An aluminium ring cools the vials of a sampler from below. Chilled water at 2 °C and 0.5 bar has to pass through it. Design the water path; the ring will be grooved from below to suit.

- Datum: the ring's axis, angles from the x axis, heights from the bench.
- Ring: 188 mm inside and 244 mm outside diameter, from z 95.5 to 105. At least 2 mm of metal must remain above the groove.
- Nine M4 threads pass through the ring on a radius of 104 mm, at 18° and every 40° from there.
- Two silicone hoses of 6 mm bore arrive from below, between 217° and 259°. They are clamped under a chassis whose underside is at z 80, and need 15 mm of straight tube there.
- No joint may lie above the chassis, where a leak would reach the samples.
- The groove is filled with thermal epoxy.
- 400 a year.

No joint above the chassis means one piece of tube from hose to hose. I take stainless 304, 7 mm across with a 0.8 mm wall: it resists treated water, and a 6 mm hose stretches over it and seals.

The tube is rolled to a hoop of 111.5 mm radius covering 318°. Its inner edge at 108 mm passes the M4 threads, which reach 106 mm, with 2 mm to spare. Its centre is at z 99, so the top of the tube stays about 2.5 mm below the ring's upper face.

In the 42° gap both ends leave the circle straight on for 11 mm, then turn down on a 14 mm radius, two tube diameters. They end at z 64, giving 16 mm below the chassis for hose and clamp. The two ends stand 33 mm apart, which leaves room for both hoses.

The part in CadQuery (millimetres):

```python
"""Coolant coil."""

import math
import cadquery as cq

SKIN = 1.5
CHASSIS = 82
LINER = CHASSIS + SKIN
RING_BASE = 12
RING_UNDER = LINER + RING_BASE
CHANNEL_R = 111.5
CHANNEL_DEEP = 7.1
CHANNEL_ENDS = (217, 259)
COIL_D = 7
COIL_WALL = 0.8
COIL_BEND = 14
COIL_STRAIGHT = 11
COIL_FOOT = 64
COIL_Z, COIL_REACH = RING_UNDER + CHANNEL_DEEP / 2, COIL_STRAIGHT + COIL_BEND


def polar(r, angle, about=(0, 0)):
    return about[0] + r * math.cos(math.radians(angle)), about[1] + r * math.sin(math.radians(angle))


COIL_ENDS = [(polar(CHANNEL_R, a), a + turn) for a, turn in zip(CHANNEL_ENDS, (90, -90))]  # where the coil leaves its circle, and its heading there
COOLANT_PORTS = [polar(COIL_REACH, way, at) for at, way in COIL_ENDS]

feet = [cq.Vector(*port, COIL_FOOT) for port in COOLANT_PORTS]
risers = [cq.Vector(*port, COIL_Z - COIL_BEND) for port in COOLANT_PORTS]
levels = [cq.Vector(*polar(COIL_STRAIGHT, way, at), COIL_Z) for at, way in COIL_ENDS]
start, middle, end = [
    cq.Vector(*polar(CHANNEL_R, a), COIL_Z)
    for a in (CHANNEL_ENDS[0], sum(CHANNEL_ENDS) / 2 - 180, CHANNEL_ENDS[1])
]

path = cq.Wire.assembleEdges([
    cq.Edge.makeLine(feet[0], risers[0]),
    cq.Edge.makeTangentArc(risers[0], cq.Vector(0, 0, 1), levels[0]),
    cq.Edge.makeLine(levels[0], start),
    cq.Edge.makeThreePointArc(start, middle, end),
    cq.Edge.makeLine(end, levels[1]),
    cq.Edge.makeTangentArc(levels[1], levels[1] - end, risers[1]),
    cq.Edge.makeLine(risers[1], feet[1]),
])

result = (
    cq.Workplane("XY", origin=feet[0].toTuple())
    .circle(COIL_D / 2)
    .circle(COIL_D / 2 - COIL_WALL)
    .sweep(path)
)
```
